A shelf for another voltage has ribs in its roof that must not let this module in. The module's cover has open slots for such ribs; this part closes one of them. Three go in each module: 300,000 a year.

From the cover's rear edge and top face, in mm:
- The sheet is 1.0 aluminium. The slot is 3.5 wide with its upper edges bevelled 0.45 at 45°. From 11.8 in it widens to 4.9, and it ends at 13.5.
- The bay's roof is only 0.5 above the cover, so nothing may stand proud.
- A rib is 3 wide and reaches 2.5 below the cover's top. It may push with 80 N.
- Up to 1.5 may project at the rear. The sheet's folded rear face is open 6.8 wide there, down to 8.1 below the top; an insulating film starts 15.5 in.
- Fitted by hand from the rear, before the cover is closed. It must not fall out or be pushed through.
- Flame rating V0.

The key has to slide in, snap and then take 80 N, so I mould it in PA6 V0, which bears the bending of a snap.

A bar 0.9 thick fills the slot. Its lips rest on the bevels and keep it flush, and two wings under the sheet hold it down near the rear. Its head is 4.7 wide. On the way in it rides over the sheet, which bends the bar by about 1.5 x 0.9 x 0.6 / 8.4² = 1.1%, and then drops into the wide end. There its tip bears on the slot's end: 80 / (3.3 x 0.9) = 27 MPa.

The rib hangs deeper than the bar, so a keel 3.5 deep stands 0.4 behind the nose as a second stop. A push on it lies below the head and tries to tip the head up and out. A stiff jaw therefore runs from the keel to a toe under the solid sheet, beyond the slot's end. The toe is 5.8 wide, more than the 4.9 opening, so it cannot rise through it.

CAD program (CadQuery, mm):

```python
"""Coding key. Its origin is on the cover's top, at the rear face. It slides in between its dovetail and two wings under the sheet; its head rides over the teeth,
drops into the slot's wide end, and there takes the push of a wrong shelf's rib. A stiff jaw reaches from the keel to a toe under the sheet
beyond the head, so the key cannot rock, and the head lifts only if the bar is bent."""

import cadquery as cq

SHEET = 1
SLOT_W = 3.5
SLOT_HEAD = 4.9
SLOT_NECK_Y = 11.8
SLOT_END = 13.5
SLOT_BEVEL = 0.45  # the slots' upper edges are bevelled for the keys' dovetails; milled, not coined
BEVEL_R = SLOT_W / 2 + SLOT_BEVEL
BEVEL_END = SLOT_END - BEVEL_R - 0.1
KEY_Y0, KEY_T, KEY_PLAY = -1.4, 0.9, 0.1
KEEL_W, KEEL_Y0, KEEL_Y1, KEEL_DEPTH = 2.6, -1, 5, 3.5
KEY_HEAD_T, KEY_RAMP, WING_W, WING_L, WING_T = 0.6, 0.5, 4.6, 2.2, 0.8
JAW_DEPTH, TOE_W, TOE_YS = 5.5, 5.8, (14.3, 15.3)  # the toe is wider than the slot's wide end, and so stays under the sheet on its way in


def block(width, ys, zs):
    return cq.Workplane("XY", origin=(0, ys[0], zs[0])).box(width, ys[1] - ys[0], zs[1] - zs[0], centered=(True, False, False))


def dovetail(radius, depth, y0):
    """A vee of 90 degrees that hangs from z = 0 and runs along a coding slot, from y0 to its round end."""
    end = cq.Solid.makeCone(radius - depth, radius, depth, pnt=cq.Vector(0, BEVEL_END, -depth), dir=cq.Vector(0, 0, 1))
    return (
        cq.Workplane("XZ", origin=(0, BEVEL_END, 0))
        .polyline([(radius, 0), (-radius, 0), (depth - radius, -depth), (radius - depth, -depth)])
        .close()
        .extrude(BEVEL_END - y0)
        .union(cq.Workplane(obj=end))
    )


neck, head, tip, under = SLOT_W / 2 - KEY_PLAY, SLOT_HEAD / 2 - KEY_PLAY, SLOT_END - KEY_PLAY, -SHEET - KEY_PLAY
lips = dovetail(BEVEL_R - KEY_PLAY, SLOT_BEVEL, KEY_Y0)
side = [(neck, SLOT_NECK_Y + KEY_PLAY), (head, SLOT_NECK_Y + KEY_PLAY + head - neck), (head, tip)]

result = (
    cq.Workplane("XY")
    .polyline(side + [(-x, y) for x, y in side[::-1]])
    .close()
    .extrude(-KEY_HEAD_T)
    .faces("<Z")
    .edges(">Y")
    .chamfer(KEY_RAMP)
    .union(block(2 * neck, (KEY_Y0, tip), (-KEY_T, 0)))
    .union(lips)
    .union(block(KEEL_W, (KEEL_Y0, KEEL_Y1), (-KEEL_DEPTH, -KEY_T)))
    .union(block(WING_W, (KEEL_Y1 - WING_L, KEEL_Y1), (under - WING_T, under)))
    .union(block(KEEL_W, (KEEL_Y1 - WING_L, TOE_YS[1]), (-JAW_DEPTH, under - WING_T)))
    .union(block(TOE_W, TOE_YS, (under - WING_T, under)))
)
```
